A folded copper contact in a switch pole has a 2.28 mm floor that reaches 34.5 mm up and down from the centre of its insulator, whose top is only 34 mm square. A part is needed on the front of that floor to take two M5 screws, 8 mm above and below the centre, which come from behind and stand 6.5 mm proud, and to back the overhanging copper, because a blade hinged 20.5 mm above the centre can pull outward with about 180 N. Upright leaves leave a flat 36.8 mm wide and lean together from about 8 mm above it, which gives a spanner little room; the yearly need is 9,000, for dry indoor use.

This plate is both nut and stiffener. The hinge pulls 3.5 mm beyond the insulator's edge, where only thin copper would resist it. A plate 62 mm long reaches 31 mm each way, past the hinge line, and holds the floor down.

If it took the whole 180 N, the lever from screw to hinge would be 12.5 mm. Across a screw hole, without counting the collar, that gives 180 x 12.5/(15 x 3.04²/6) = 97 MPa, which mild steel bears.

It is blanked from 3.04 mm DC01, 20 mm wide, so it stays clear of the bends at the leaves. Drawn collars add 2 mm at each hole and give M5 a full diameter of thread, 5.04 mm. With both threads in one piece, the plate cannot spin while the screws are driven from behind. It is tumbled and zinc-plated.

The model, in OpenSCAD:

```openscad
// Post plate.

$fn = 96;

POST_SCREWS = 16;  // two M5 from inside the insulator
STRAP_T = 3.04;
PLATE_W = 20;
PLATE_L = 62;
PLATE_R = 3;
TAP_D = 5;
TAP_COLLAR = 2;  // drawn collars give the thread a full diameter
eps = 0.01;

module outline() {
    offset(r = PLATE_R)
        square([PLATE_W - 2 * PLATE_R, PLATE_L - 2 * PLATE_R], center = true);
}

module at_posts() {
    for (y = [-POST_SCREWS / 2, POST_SCREWS / 2])
        translate([0, y, 0])
            children();
}

difference() {
    union() {
        linear_extrude(height = STRAP_T)
            outline();
        at_posts()
            cylinder(d = TAP_D + STRAP_T, h = STRAP_T + TAP_COLLAR);
    }
    at_posts()
        translate([0, 0, -eps])
            cylinder(d = TAP_D, h = STRAP_T + TAP_COLLAR + 2 * eps);
}
```
